On the deck of a drone lies a battery of 1.78 kg, 88 mm wide and 45 mm high, raised 2 mm and held down by straps; this part keeps it from sliding forward, against about 40 N, a jolt of a little over 2 g when a skid catches on landing. With zero at the middle of the pack's nose, on the deck, there are two 3.4 mm holes in the 1.5 mm deck, 29 mm to each side and 6 mm ahead, reached by M3 × 6 mm screws from below. Power and data sockets begin 56 mm to each side. One per craft makes 100 a year, and it sits under a hood but sees damp.

A block that takes 40 N, at a hundred pieces a year, is a print: ASA, which bears damp, laid on its flat back. The pack's push then presses the layers together instead of peeling them.

It stands 20 mm high and 12 mm deep, and tapers from 94 mm at the deck to 76 mm at the top. A 2 mm thick foot, 104 mm wide, steadies it sideways and still clears the sockets by 4 mm.

The screws come from below, so it has two 4 mm holes, 6 mm deep, for heat-set M3 inserts. If the pack pushed at the very top, 40 N × 20 mm over the 6 mm from the screws to the front edge would pull 133 N, or 67 N on each insert.

The front face has pockets 1.5 mm deep with ribs between them. The back stays plain, so the pack bears on a flat surface.

The model, in CadQuery:

```python
"""Battery stop. A ribbed buttress; the pack's nose bears on its flat back at y = 0."""

import math

import cadquery as cq

BATTERY = (88, 224, 45)
BATTERY_Y = 8
STOP_Y, STOP_W, STOP_H, STOP_D, STOP_SCREW_X, STOP_FOOT = BATTERY_Y - BATTERY[1] / 2, (94, 76), 20, 12, 29, (104, 2)
STOP_AT = [(s * STOP_SCREW_X, STOP_Y - STOP_D / 2) for s in (1, -1)]

foot, top = STOP_W
inset = 5 / math.tan(math.radians(66))
front = cq.Workplane("XZ", origin=(0, -STOP_D, 0))

stop = (
    cq.Workplane("XZ")
    .polyline([(-foot / 2, 0), (foot / 2, 0), (top / 2, STOP_H), (-top / 2, STOP_H)])
    .close()
    .extrude(STOP_D)
    .union(
        cq.Workplane("XZ")
        .center(0, STOP_FOOT[1] / 2)
        .rect(*STOP_FOOT)
        .extrude(STOP_D)
    )
    .copyWorkplane(front)
    .center(0, 6)
    .rarray(25, 1, 3, 1)
    .rect(23, 9)
    .cutBlind(-1.5)
    .copyWorkplane(front)
    .polyline([
        (-top / 2, STOP_H - 7),
        (top / 2, STOP_H - 7),
        (top / 2 - inset, STOP_H - 2),
        (-top / 2 + inset, STOP_H - 2),
    ])
    .close()
    .cutBlind(-1.5)
    .copyWorkplane(cq.Workplane("XY"))
    .pushPoints([(x, y - STOP_Y) for x, y in STOP_AT])
    .circle(2)
    .cutBlind(6)  # heat-set inserts
)

result = stop
```
